To stop a servo motor from cogging, its three rows of eight magnets are each turned 5° further than the row before. This part goes between two rows and sets both the pitch of 45° and that step while the glue cures. The core is 39 mm across. Magnets are 14 mm wide with parallel sides and 29 mm long, rows repeat every 30 mm, and the magnets' crowns reach radius 22.25, where an aramid band is wound over them. In service the rotor runs at 6,000 rpm with magnets at about 100 °C. With two in each motor, 20,000 a year are needed.

Setting 24 magnets with a fixture would mean clamping and cleaning off glue; a comb that stays in needs neither. It has to be non-magnetic and cheap, so it is moulded in PA6-GF30 V0.

Rows repeat every 30 mm and magnets are 29 mm long, which leaves 1 mm. The ring is 0.9 mm thick and the last 0.1 mm is play. It ends at radius 21.5, below the magnets' crowns.

Eight fingers, 4 mm long, stand on each face. They fill the gap between two magnets with 0.03 mm of play on each side: about 1 mm wide at the core and 2.2 mm at radius 21. The fingers on one face are turned 5° from those on the other, so the skew is built into the part. The die parts at the ring, with one row of fingers in each half, and 1° of taper releases them.

CAD program (build123d, mm):

```python
"""Magnet comb. A ring with eight fingers on each face, which stand between the magnets; those on the +z face are turned on by the skew."""

import math
from build123d import *

POLES = 8
SKEW = 5
CORE_D = 39
MAGNET_W = 14
GLUE = 0.03
COMB_T, COMB_R, FINGER_TO, FINGER_L, FINGER_PLAY = 0.9, 21.5, 21, 4, 0.03  # a comb between two rows sets pitch and skew


def rounded(corners):
    """An outline through (x, y) or (x, y, radius)."""
    with BuildSketch() as outline:
        Polygon(*[c[:2] for c in corners], align=None)
        for x, y, radius in [c for c in corners if len(c) == 3]:
            fillet(outline.vertices().sort_by_distance((x, y, 0))[0], radius)
    face = outline.face()
    return face if face.normal_at().Z > 0 else -face


def half_section(corners):
    """Half a section through (r, z) or (r, z, radius), to be revolved about z."""
    return Plane.XZ * rounded(corners)


half, bore = math.radians(180 / POLES), CORE_D / 2 + GLUE
side = [(u, u * math.tan(half) - (MAGNET_W / 2 + FINGER_PLAY) / math.cos(half)) for u in (bore + 0.05, FINGER_TO)]
with BuildPart() as comb:
    revolve(half_section([(bore, 0), (COMB_R, 0), (COMB_R - 0.02, COMB_T), (bore + 0.02, COMB_T)]), Axis.Z)
    for z, way, turn in ((0, -1, 0), (COMB_T, 1, SKEW)):
        with BuildSketch(Plane.XY.offset(z)):
            with PolarLocations(0, POLES, 180 / POLES + turn):
                add(rounded([(u, -v) for u, v in side] + side[::-1]))
        extrude(amount=way * FINGER_L, taper=1)

result = comb.part
```
